A short welded spool joins a manipulator's drop tube to its tool: a hub 100 mm in diameter and 70 mm long between two flanges 155 mm across. Ribs are to stiffen the lower flange against the hub, one in each of the six spaces between its M12 screws, which lie on a 126 mm circle. A 300 kg roll hangs off centre below and bends the joint with up to 1.3 kN m, always toward the roll's side, as the spool turns with the tool. Yearly need: 360, for indoor use.

Bending of 1.3 kN m pulls the worst of six screws with at most 2 × 1.3 / (6 × 0.063) = 7 kN, at 63 mm from the axis, while the hub supports the flange only out to 50 mm. The rib carries that support past the screw circle.

Its foot is 25 mm long and ends 75 mm from the axis. That leaves 2.5 mm of flange outside it, too little for a fillet with a 4 mm throat, whose legs are 5.7 mm, to go round the end. So the foot is welded along its two sides only, which carry even a whole screw's pull at 7000 / (2 × 25 × 4) = 35 MPa.

The rib fills the full 70 mm between the flanges, for the longest weld on the hub. It tapers to 8 mm at the top, since the load it collects at the foot has passed into the hub by then.

A flat plate does all this: 7.94 mm S235, laser-cut with four straight edges. Halfway between two screws, it stays well clear of their threads.

The model, in build123d:

```python
"""Adapter rib."""

from build123d import *

T8 = 7.94
ADAPTER_D = 100
ADAPTER_L = 70


def outline(*points, plane=Plane.XY):
    """A polygon through (x, y), with a third number where a corner is rounded."""
    with BuildSketch(plane) as sketch:
        Polygon(*[p[:2] for p in points], align=None)
        for p in points:
            if len(p) > 2:
                fillet(sketch.vertices().sort_by_distance((p[0], p[1], 0))[0], p[2])
    face = sketch.sketch.face()
    return face if face.normal_at().dot(plane.z_dir) > 0 else -face


def rib(t, *points):
    with BuildPart() as part:
        extrude(outline(*points), t)
    return part.part


result = rib(T8, (ADAPTER_D / 2, 0), (75, 0), (ADAPTER_D / 2 + 8, ADAPTER_L), (ADAPTER_D / 2, ADAPTER_L))
```
